- Ties a bundle of cables and a thin hose, up to 12 mm thick, to a robot-carried camera head, so that a snag does not pull on the plugs.
- Datum: midway between two M3 screws on top of a connector cap, at x ±23; y points outward, z up.
- The cap's top is flat to y 4.75, then bevelled at 45°. The housing's side wall stands at y 6.5 and runs down to z -30.
- Two sockets stand on the cap between the screws, at y -4: one at x -10 with a flange 11 mm across, one at x 10 with a flange 14 mm across. They and their plugs must stay clear.
- The bundle runs parallel to that wall with its centre at y 18.2, and must go in from the side, cable by cable.
- Load: 50 N along the bundle, downward, anywhere on the part that holds it.
- Nothing may reach beyond y 42.
- Oily, dusty air. 150 a year.

The load sits 18 mm out from the screws and well below them. One strip bent twice gets there: flat ears on the cap, a web down the wall with 0.5 mm of air, and an eye standing out at the bottom. Laser-cutting and two bends need no tool of their own.

The eye is 13 mm inside and 18 mm outside, with a 4.5 mm gap on its outer side. That gap makes it a hook, and 50 N on the open end bends a limb 2.8 x 1.5 mm: 50 x 9.4 / 1.06 = about 440 MPa, plus some twist. Soft sheet would yield there. So it is C45, bent while annealed, then hardened to 42 HRC, blackened and oiled.

The eye alone does not grip: a 12 mm bundle slides through it, and a snag would still reach the plugs. So a cable tie must be drawn tight round the bundle just above the eye. With a band 1.2 mm thick it is 14.4 mm across, besides its head, and bears on the eye's rim. On a bundle of 11 mm the band would overlap the rim by only 0.2 mm all round, and under 10.6 mm it would slip through the eye, so any bundle under 12 mm is first wrapped there with rubber tape to 12 mm.

The web narrows from 53.5 to 18 mm and sees only about 130 MPa. Bends have 2.25 mm inside radius. The flat between the ears is only 1.6 mm wide, as a socket's flange reaches y 3. That leaves a leg of 5.35 mm, measured outside, and the usual 12 mm die for this sheet needs about 8.5 mm. So the top bend is made with the flange still whole, and the gap between the ears is milled out afterwards, before hardening. Prying puts about 110 N on each screw.

The part in build123d (millimetres):

```python
"""Cable bracket."""

from functools import cache
from build123d import *

CLEAR = {2: 2.4, 3: 3.4, 5: 5.5}
LONG = 64.5
CAP_H = 9
CAP_SCREW_X = 23
CAP_SCREW_Y = 58
BRACKET_T, BRACKET_R, BRACKET_W, BRACKET_GAP = 1.5, 2.25, 53.5, 0.5
BRACKET_STRIP = 1.6  # flat left between the ears, beside the bend
EAR_W = 9
EYE_Y, EYE_Z, EYE_D, EYE_W, EYE_GAP = 76.2, -14.5, 13, 18, 4.5
BRACKET_SHOULDER, BRACKET_NECK = 6, 4  # straight lengths of the web at its two bends


def pair(x, y):
    return [(-x, y), (x, y)]


WEB_Y = LONG + BRACKET_GAP - CAP_SCREW_Y  # inner face of the web
EAR_ROOT = WEB_Y - BRACKET_R  # where the first bend begins
EYE_ROOT = WEB_Y + BRACKET_T + BRACKET_R  # where the second bend ends
WEB_TOP, WEB_END = -BRACKET_R, EYE_Z - CAP_H + BRACKET_R


@cache
def bracket_ears():
    strip = EAR_ROOT - BRACKET_STRIP
    with BuildSketch() as s:
        Rectangle(BRACKET_W, EAR_ROOT, align=(Align.CENTER, Align.MIN))
        with Locations((0, strip)):
            RectangleRounded(BRACKET_W - 2 * EAR_W, 2 * EAR_W, 3, align=(Align.CENTER, Align.MAX), mode=Mode.SUBTRACT)
        with Locations(*pair((BRACKET_W - EAR_W) / 2, 0)):
            Circle(EAR_W / 2)
        with Locations(*pair(CAP_SCREW_X, 0)):
            Circle(CLEAR[3] / 2, mode=Mode.SUBTRACT)
    return s.sketch


@cache
def bracket_web():
    """Across and down the web, between its bends."""
    half = [(EYE_W / 2, WEB_END), (EYE_W / 2, WEB_END + BRACKET_NECK),
            (BRACKET_W / 2, WEB_TOP - BRACKET_SHOULDER), (BRACKET_W / 2, WEB_TOP)]
    with BuildSketch() as s:
        Polygon(*half, *[(-x, y) for x, y in half[::-1]], align=None)
        fillet([v for v in s.vertices() if WEB_END + 1 < v.Y < WEB_TOP - 1], 3)
    return s.sketch


@cache
def bracket_eye():
    with BuildSketch() as s:
        with Locations((0, EYE_Y - CAP_SCREW_Y)):
            Circle(EYE_W / 2)
            Rectangle(EYE_W, EYE_Y - CAP_SCREW_Y - EYE_ROOT, align=(Align.CENTER, Align.MAX))
        with Locations((0, EYE_ROOT)):
            Rectangle(EYE_W, EYE_W, align=(Align.CENTER, Align.MAX), mode=Mode.SUBTRACT)
        with Locations((0, EYE_Y - CAP_SCREW_Y)):
            Circle(EYE_D / 2, mode=Mode.SUBTRACT)
            Rectangle(EYE_GAP, EYE_W, align=(Align.CENTER, Align.MIN), mode=Mode.SUBTRACT)
    return s.sketch


@cache
def make_cable_bracket():
    with BuildPart() as p:
        extrude(bracket_ears(), amount=BRACKET_T)
        extrude(Plane.XZ.offset(-WEB_Y) * bracket_web(), amount=BRACKET_T, dir=(0, 1, 0))
        extrude(Pos(0, 0, EYE_Z - CAP_H) * bracket_eye(), amount=BRACKET_T, dir=(0, 0, -1))
        for centre, quarter, width in (((EAR_ROOT, WEB_TOP), Align.MIN, BRACKET_W), ((EYE_ROOT, WEB_END), Align.MAX, EYE_W)):
            with BuildSketch(Plane.YZ):
                with Locations(centre):
                    Circle(BRACKET_R + BRACKET_T)
                    Circle(BRACKET_R, mode=Mode.SUBTRACT)
                    Rectangle(EYE_W, EYE_W, align=quarter, mode=Mode.INTERSECT)
            extrude(amount=width / 2, both=True)
    return p.part


result = make_cable_bracket()
```
